- Carries a pipette's dosing mechanism inside a hand-warmed handle, passing on little heat.
- Sizes in mm; z from the handle's foot, x toward the ejector.
- Handle: bore 18.4, widening 0.03 per mm, up to z78.5; front latch opening 5.3 wide, z14.4–18.8.
- Pump: its tip cone screws in by M12×0.75, z6–14; the cone's collar clamps the handle's ledge against the frame's foot at z6.
- Counter: fixed 10 tube, z16–46.5; 15.3 rings and click spring, z29–54.2, fitted from the front; two carry pinions on a 2 rod at x9.8.
- Setting nut: 12.2 wide, 2.4 tongue; slides 16 down from z76, never turning.
- Stop sleeve and its spring land at z77.5.
- Calibration nut: M15×0.75 above z89.5.
- Finger rest: bore 20.2, z81–88.6, swivels ±60° on a 17.5×1.5 friction ring; fixed trim ring below, retaining ring above.
- Ejector pinion: module 0.6, 12 teeth, axle x12.5; rolls 5 down from z72.
- Ejector arm: slides 5 on the carry pinions' rod; the frame stops it at z26 above and z55 below, and seats its spring at z8.5.
- Thumb 30 N; ejector 15 N. 50,000 a year.

One injection moulding in PBT-GF30 holds the threads, guides and stops. Milled aluminium would weigh 1.8 times as much (2.7 / 1.53 g/cm³) and need machining on all 50,000.

- **Bays:** those for counter and nut open to the front, for assembly and so that the mould halves can form them. Floors and ceilings slope 0.01 mm per mm. The end threads form on unscrewing cores.
- **Heat:** four flanges, at most 2.5 mm high, run 0.1 mm inside the handle's bore. The foot's rim bears on the handle's ledge in a strip 0.4 mm wide. Air separates the rest. A ramped front barb takes the latch opening.
- **Shoulder:** 1.5 mm thick, it stops the nut from below and the sleeve from above. At 30 N its root bends at 6 × 30 × 1.4 / (π × 13.5 × 1.5²) = 2.6 MPa.
- **Rod lugs:** only the lowest is a closed eye. The three above open sideways, which avoids a long 2 mm core. Hooked cradles hold the carry pinions until the rod is in.
- **Ejector:** a fixed rack, 4.2 mm wide, rolls the pinion.

The model, in CadQuery:

```python
"""Frame."""

import math
import cadquery as cq

PLAY = 0.1
DRAFT = 0.01
HANDLE_H, HANDLE_R, HANDLE_WALL, TAPER = 78.5, 11.2, 2, 0.015
FLAT_X = (7.8, 7.2)
REST_Z = 81
LUG_R = 11.3
LUG_ARC = 12
BAY_R = 6.2
TONGUE_W = 2.4
TONGUE_Y = 7.7
CALIBRATION_Z = 90
CALIBRATION_D = 15
TRIM = 0.5
FRAME_Z, SOCKET_Z, CATCH_Z, SHELF_Z, SHOULDER_Z, FRAME_TOP = 6, 16, (14.6, 18.6), (53.2, 55), (76, 77.5), 94.5
CONE_THREAD, CROWN_R, JOURNAL_R, JOURNAL_TOP, FRICTION_Z = 12, 9, 10, 89, 84.5
DECK_X, BODY_R, BARB_W, GATE_X = 7.8, 7.7, 5, -9.9
HALF_EYES = [(26, 28.4, 1), (51.6, 53.3, 1), (53.3, SHELF_Z[1], -1)]  # guide rod's lugs: from, to, open side
RING_Z = 29
RING_PITCH = 6.5
DRUM_R = 7.65
COUNTER_MODULE = 0.7
RING_TEETH = 20
CARRY_TEETH = 8
CARRY_HUB = 1.9
AXIS_R = 5
CARRY_DROP = 1.1
CARRY_Z = RING_Z + RING_PITCH - CARRY_DROP
ROD_X = COUNTER_MODULE * (RING_TEETH + CARRY_TEETH) / 2
ROD_D = 2
PRESSURE_ANGLE, BACKLASH = 25, 0.07
EJECT_MODULE = 0.6
EJECT_TEETH = 12
AXLE_X = 12.5
AXLE_Z = 72
RACK_W = 4.2
PINION_R = EJECT_MODULE * EJECT_TEETH / 2
SEAT_Z = 8.5
CONE_TOP = 14


def skin(z):
    return HANDLE_R + TAPER * z


def bore(z):
    return skin(z) - HANDLE_WALL


def turn(*points):
    """Revolves an outline of (radius, height) about the upright axis."""
    return cq.Workplane("XZ").polyline(points).close().revolve(360, (0, 0, 0), (0, 1, 0))


def block(x0, x1, y0, y1, z0, z1):
    return cq.Workplane("XY", origin=(x0, y0, z0)).box(x1 - x0, y1 - y0, z1 - z0, centered=False)


def polar(r, angle):
    return r * math.cos(math.radians(angle)), r * math.sin(math.radians(angle))


def rack(pitch_x, way, back_x, gaps):
    """Side outline of a rack whose teeth point that way along x; one gap lies level with the axle."""
    step, lean = math.pi * EJECT_MODULE, math.tan(math.radians(PRESSURE_ANGLE))
    flank = [(d * EJECT_MODULE, step / 4 + BACKLASH / 2 + d * EJECT_MODULE * lean) for d in (-1.25, 1)]
    gap = [(d, -h) for d, h in flank[::-1]] + flank
    points = [(pitch_x + way * d, AXLE_Z + k * step + h) for k in gaps for d, h in gap][2:-2]
    return [(back_x, points[0][1]), *points, (back_x, points[-1][1])]


def bay(room, z0, z1):
    """A room in the frame whose floor and ceiling open toward the front; they have these heights on the axis."""
    wedge = (
        cq.Workplane("YZ", origin=(-15, 0, 0))
        .polyline([(-15, z0 - 15 * DRAFT), (15, z0 + 15 * DRAFT), (15, z1 - 15 * DRAFT), (-15, z1 + 15 * DRAFT)])
        .close()
        .extrude(30)
    )
    return room.intersect(wedge)


def half_eye(z0, z1, side):
    """A seat for the guide rod that is open to one side."""
    r = ROD_D / 2 + 0.03
    return (
        cq.Workplane("XY", origin=(ROD_X, 0, z0))
        .moveTo(r, 0)
        .lineTo(r + 0.3, 30 * side)
        .lineTo(-r - 0.3, 30 * side)
        .lineTo(-r, 0)
        .threePointArc((0, -r * side), (r, 0))
        .close()
        .extrude(z1 - z0)
    )


ring_bay, flange, catch, under, over = DRUM_R + 0.5, CATCH_Z[1] - 1.6, CATCH_Z[1], *SHOULDER_Z
frame = turn(
    (0, FRAME_Z), (bore(FRAME_Z) - PLAY, FRAME_Z), (bore(FRAME_Z) - PLAY, SEAT_Z), (BODY_R, SEAT_Z), (BODY_R, flange),
    (bore(flange) - PLAY, flange), (bore(flange) - PLAY, catch), (BODY_R, catch), (BODY_R, RING_Z - 1.5),
    (9.4, RING_Z - 1.5), (9.4, SHELF_Z[0]), (bore(SHELF_Z[0]) - PLAY, SHELF_Z[0]), (bore(SHELF_Z[0]) - PLAY, SHELF_Z[1]),
    (0, SHELF_Z[1]),
)
frame = frame.cut(block(DECK_X, 12, -12, 12, 0, SHELF_Z[1]))

# bay for the counter, open to the front and to the carry pinions
counter_room = (
    cq.Workplane("XY")
    .moveTo(math.sqrt(ring_bay**2 - 5**2), 5)
    .threePointArc((0, ring_bay), (-ring_bay, 0))
    .lineTo(-ring_bay - 0.03, -2.5)
    .lineTo(-12, -2.5)
    .lineTo(-12, -12)
    .lineTo(12, -12)
    .lineTo(12, 5)
    .close()
    .extrude(FRAME_TOP)
)
frame = frame.cut(bay(counter_room, RING_Z - 0.06, SHELF_Z[0] + 0.05))

# cradles that hold the carry pinions until the guide rod is in
hook = (
    cq.Workplane("XY")
    .polyline([(6.9, 6), (6.6, 5), (7.9, 2.3), (ROD_X, 0), (ROD_X + CARRY_HUB + PLAY, 0), (ROD_X + 2.2, -1),
               (ROD_X + 3.2, -1), (ROD_X + 3.1, 2.6), (8.4, 5.4)])
    .close()
    .extrude(1.8)
    .cut(cq.Workplane("XY", origin=(ROD_X, 0, -1)).circle(CARRY_HUB + PLAY).extrude(4))
)
for k in (0, 1):
    frame = frame.union(hook.translate((0, 0, CARRY_Z + k * RING_PITCH + 3.7)))

# walls between which the nut slides, and a groove for its tongue
walls = (
    cq.Workplane("XY", origin=(0, 0, SHELF_Z[1]))
    .moveTo(BODY_R, 0)
    .threePointArc((0, BODY_R), (-BODY_R, 0))
    .lineTo(0.07 - BODY_R, -BAY_R)
    .lineTo(BODY_R - 0.07, -BAY_R)
    .close()
    .extrude(under - SHELF_Z[1])
)
frame = frame.union(walls).union(block(-2.7, 2.7, BAY_R, TONGUE_Y + 1.6, SHELF_Z[1], under))

# head: shoulder, journal with its O-ring groove, crown with a groove for the top ring's bead
frame = frame.union(turn(
    (0, under - 0.2), (BODY_R, under - 0.2), (bore(under) - PLAY, under + 0.2),
    (bore(under) - PLAY, HANDLE_H - PLAY), (JOURNAL_R, HANDLE_H - PLAY),
    (JOURNAL_R, FRICTION_Z - 1.1), (8.9, FRICTION_Z - 1.1), (8.9, FRICTION_Z + 1.1), (JOURNAL_R, FRICTION_Z + 1.1),
    (JOURNAL_R, JOURNAL_TOP), (CROWN_R - 0.4, JOURNAL_TOP), (CROWN_R - 0.4, JOURNAL_TOP + 1.3),
    (CROWN_R, JOURNAL_TOP + 1.8), (CROWN_R, FRAME_TOP - 1), (CROWN_R - 0.45, FRAME_TOP), (0, FRAME_TOP),
))
nut_room = (
    cq.Workplane("XY")
    .moveTo(BAY_R, 0)
    .threePointArc((0, BAY_R), (-BAY_R, 0))
    .lineTo(-BAY_R - 0.12, -12)
    .lineTo(BAY_R + 0.12, -12)
    .close()
    .extrude(FRAME_TOP)
    .union(block(-(TONGUE_W + PLAY) / 2, (TONGUE_W + PLAY) / 2, -TONGUE_Y - 0.2, TONGUE_Y + 0.2, 0, FRAME_TOP))
)
frame = frame.cut(bay(nut_room, SHELF_Z[0] - 1, under))
frame = frame.cut(block(-12, GATE_X, -5, 5, under - 0.5, HANDLE_H - PLAY))  # flat for the gate
frame = frame.union(block(FLAT_X[1] + PLAY, 9, -8.1, 8.1, HANDLE_H + PLAY, REST_Z - 0.2))  # key for the trim ring

# stop for the finger rest
stop = (
    cq.Workplane("XY", origin=(0, 0, HANDLE_H + PLAY))
    .moveTo(*polar(JOURNAL_R - 0.5, -LUG_ARC))
    .lineTo(*polar(LUG_R, -LUG_ARC))
    .threePointArc((LUG_R, 0), polar(LUG_R, LUG_ARC))
    .lineTo(*polar(JOURNAL_R - 0.5, LUG_ARC))
    .threePointArc((JOURNAL_R - 0.5, 0), polar(JOURNAL_R - 0.5, -LUG_ARC))
    .close()
    .extrude(REST_Z + 1.8 - HANDLE_H - PLAY)
)
frame = frame.union(stop)
frame = frame.union(
    cq.Workplane("XZ", origin=(0, RACK_W / 2, 0))
    .polyline(rack(AXLE_X - PINION_R, 1, BAY_R + 1, range(-4, 3)))
    .close()
    .extrude(RACK_W)
)

# barb that keys the handle, and keeps it on while the tip cone is out
barb = turn((7, CATCH_Z[0]), (9.3, CATCH_Z[0]), (10.15, CATCH_Z[0] + 1.2), (10.15, catch), (7, catch))
frame = frame.union(barb.intersect(block(-BARB_W / 2, BARB_W / 2, -12, 0, *CATCH_Z)))

# lugs for the guide rod: one eye, then half eyes, the last of which opens to the other side
frame = frame.union(block(7.2, ROD_X + 2.6, -2.6, 2.6, FRAME_Z, SEAT_Z))
frame = frame.cut(
    cq.Workplane("XY", origin=(ROD_X, 0, FRAME_Z)).circle(ROD_D / 2 + 0.02).extrude(SEAT_Z - FRAME_Z)
)
for z0, z1, side in HALF_EYES:
    frame = frame.union(block(ring_bay if RING_Z < z0 < SHELF_Z[0] else 7.2, ROD_X + 2.3, -2, 2, z0, z1))
    frame = frame.cut(half_eye(z0, z1, side))

# sockets for tip cone and counter tube below, and for the stop sleeve and calibration nut above
frame = frame.cut(turn(
    (0, FRAME_Z), (CONE_THREAD / 2, FRAME_Z), (CONE_THREAD / 2, CONE_TOP + 0.5), (5.57, CONE_TOP + 0.5), (5.55, SOCKET_Z),
    (AXIS_R + PLAY, SOCKET_Z), (AXIS_R - 0.03, SOCKET_Z + 1), (AXIS_R - 0.03, RING_Z + 0.5), (0, RING_Z + 0.5),
))
frame = frame.cut(turn(
    (0, under - 0.5), (5.15, under - 0.5), (5.15, over), (6.77, over), (6.87, CALIBRATION_Z - TRIM - 0.5),
    (7.1, CALIBRATION_Z - TRIM), (CALIBRATION_D / 2, CALIBRATION_Z - TRIM),
    (CALIBRATION_D / 2, FRAME_TOP), (0, FRAME_TOP),
))

result = frame
```
